- One of two upright sides of a toy arm's tower. It carries the boom's shafts and the syringe that lifts the boom.
- Datum: x forward from the swing axis, z up from the table.
- Feet: an upper disc at z 21.5 to 24.5 with a slot from x −33.1 to 33.1, and a lower disc at z 9.5 to 12.5 with a slot from x −15.1 to 15.1. Slots are 3.2 mm wide. The lower disc's underside must stay clear.
- Fixed 4.5 mm shafts at (−30, 138) and (−31.5, 166).
- The syringe's shelf rocks at (−6, 49) on a flat tab, 4 × 3 mm.
- A 3 mm brace crosses the rear edge at z 152.
- A crosspiece swings past in front, 35.4 mm from the lower shaft, from 21° below level to 64° above. It reaches 1.5 mm behind that point and 9 mm below it.
- The syringe pushes with 20 N; the arm's overhang tips the tower forward.
- 40,000 a year, glued by hand.

Slots, shafts and brace all suit one flat sheet, so the cheek is routed from 3 mm plywood, with every hole and notch cut in the same set-up.

The foot has to resist tipping without relying on glue alone. A toe reaches 3 mm beyond the upper disc's slot and hooks under the disc. To let it through, the heel is cut short: the foot is 65.5 mm long, enters the 66.2 mm slot, and slides forward. A tab 30 mm long then drops into the lower disc and locks it there, ending 0.5 mm above the underside. When the arm tips the tower forward, the front end of the upper slot and the rear end of the lower one hold the foot.

Above a waist about 36 mm wide the cheek leans back and narrows to a round top of 10 mm radius. This keeps it about 4 mm behind the crosspiece at the top of its swing. The shaft holes are 4.6 mm, close on the dowels. The shelf's is 5.3 mm, for a tab that measures 5 mm across its corners. A notch about 3 mm deep takes the brace.

The part in CadQuery (millimetres):

```python
"""Tower cheek, drawn lying flat: the program's y is the height z above the table, and its z runs through the sheet's thickness."""

from math import acos, atan2, cos, degrees, radians, sin, sqrt
import cadquery as cq

PLY = 3  # routed, as the shop has no die for plywood
GLUE_LINE = 0.1
SLOT = PLY + 2 * GLUE_LINE  # takes sheet of 3.0 to 3.2
LEAD_IN = 0.5
FIXED_HOLE = 4.6
TRUNNION_HOLE = 5.3
RELIEF_R, RELIEF_OFFSET = 0.8, 0.7  # the router's relief in each inside corner
BASE_T = 9
DISC_GAP = 9
WASHER_T = 0.5
LOWER_DISC_Z = BASE_T + WASHER_T
LOWER_DISC_TOP = LOWER_DISC_Z + PLY
UPPER_DISC_Z = LOWER_DISC_TOP + DISC_GAP
UPPER_DISC_TOP = UPPER_DISC_Z + PLY
TAB_END = LOWER_DISC_Z + 0.5  # the tabs in the lower disc stop short of its underside
FOOT_HALF, TOE_L, FOOT_TAB_L = 33, 3, 30
HEEL_X = -29.5  # short, so that the toe can hook under the upper disc
FRONT_FLARE, FRONT_WAIST = (31, 37, 22), (14, 47, 8)  # corners of the tower cheek: x, z and radius
REAR_FLARE, REAR_WAIST = (-32, 35, 16), (-22, 43, 3)
TOWER_TOP_R = 10
LOWER_PIVOT = cq.Vector(-30, 138)
PIVOT_STEP = cq.Vector(-1.5, 28)  # lower shaft to upper shaft, at both ends of the boom
UPPER_PIVOT = LOWER_PIVOT + PIVOT_STEP
SHELF_PIVOT = cq.Vector(-6, 49)
TOWER_BRACE_AT = cq.Vector(-33.5, 152)
HALVING = 3  # depth of each notch where a brace crosses a link or a cheek


def polar(radius, angle):
    return cq.Vector(radius * cos(radians(angle)), radius * sin(radians(angle)))


def bearing(vector):
    return degrees(atan2(vector.y, vector.x))


def upright_edge(sheet, x, y):
    """The edge through the sheet's thickness nearest to x, y."""
    return sheet.edges("|Z").edges(cq.selectors.NearestToPointSelector((x, y, PLY / 2))).val()


def top_tangent(waist, side):
    """Where a straight edge from the tower's waist meets its round top."""
    span = cq.Vector(*waist[:2]) - UPPER_PIVOT
    return UPPER_PIVOT + polar(TOWER_TOP_R, bearing(span) + side * degrees(acos(TOWER_TOP_R / span.Length)))


front, rear = top_tangent(FRONT_WAIST, 1), top_tangent(REAR_WAIST, -1)
top = UPPER_PIVOT + polar(TOWER_TOP_R, 90)
toe, tab = FOOT_HALF + TOE_L, FOOT_TAB_L / 2
foot = [(-FOOT_HALF, UPPER_DISC_TOP), (HEEL_X, UPPER_DISC_TOP), (HEEL_X, LOWER_DISC_TOP),
        (-tab, LOWER_DISC_TOP), (-tab, TAB_END), (tab, TAB_END), (tab, LOWER_DISC_TOP),
        (toe, LOWER_DISC_TOP), (toe, UPPER_DISC_Z), (FOOT_HALF, UPPER_DISC_Z), (FOOT_HALF, UPPER_DISC_TOP)]
corners = [REAR_WAIST[:2], REAR_FLARE[:2], *foot, FRONT_FLARE[:2], FRONT_WAIST[:2], (front.x, front.y)]

outline = cq.Workplane("XY").moveTo(rear.x, rear.y)
for x, z in corners:
    outline = outline.lineTo(x, z)
cheek = outline.threePointArc((top.x, top.y), (rear.x, rear.y)).close().extrude(PLY)

for x, z, radius in (REAR_WAIST, REAR_FLARE, FRONT_FLARE, FRONT_WAIST):
    cheek = cheek.newObject([upright_edge(cheek, x, z)]).fillet(radius)

# notch for the tower brace
notch_x, notch_floor = TOWER_BRACE_AT.x - 2 * HALVING, TOWER_BRACE_AT.x - HALVING
notch_low, notch_high = TOWER_BRACE_AT.y - SLOT / 2, TOWER_BRACE_AT.y + SLOT / 2
cheek = cheek.cut(
    cq.Workplane("XY").center(notch_x, TOWER_BRACE_AT.y).rect(2 * HALVING, SLOT).extrude(PLY)
)

# a lead-in on each square outside corner, so that tabs enter
outside = [(-FOOT_HALF, UPPER_DISC_TOP), (HEEL_X, LOWER_DISC_TOP), (-tab, TAB_END), (tab, TAB_END),
           (toe, LOWER_DISC_TOP), (toe, UPPER_DISC_Z), (notch_x, notch_low), (notch_x, notch_high)]
cheek = cheek.newObject([upright_edge(cheek, x, z) for x, z in outside]).chamfer(LEAD_IN)

# a relief in each inside corner, so that tabs seat
r = RELIEF_OFFSET / sqrt(2)
reliefs = [(HEEL_X - r, UPPER_DISC_TOP - r), (-tab - r, LOWER_DISC_TOP - r), (tab + r, LOWER_DISC_TOP - r),
           (FOOT_HALF + r, UPPER_DISC_Z + r), (notch_floor - r, notch_low + r), (notch_floor - r, notch_high - r)]


def holes(diameter, *places):
    return cq.Workplane("XY").pushPoints(places).circle(diameter / 2).extrude(PLY)


result = (
    cheek
    .cut(holes(FIXED_HOLE, LOWER_PIVOT, UPPER_PIVOT))
    .cut(holes(TRUNNION_HOLE, SHELF_PIVOT))
    .cut(holes(2 * RELIEF_R, *reliefs))
)
```
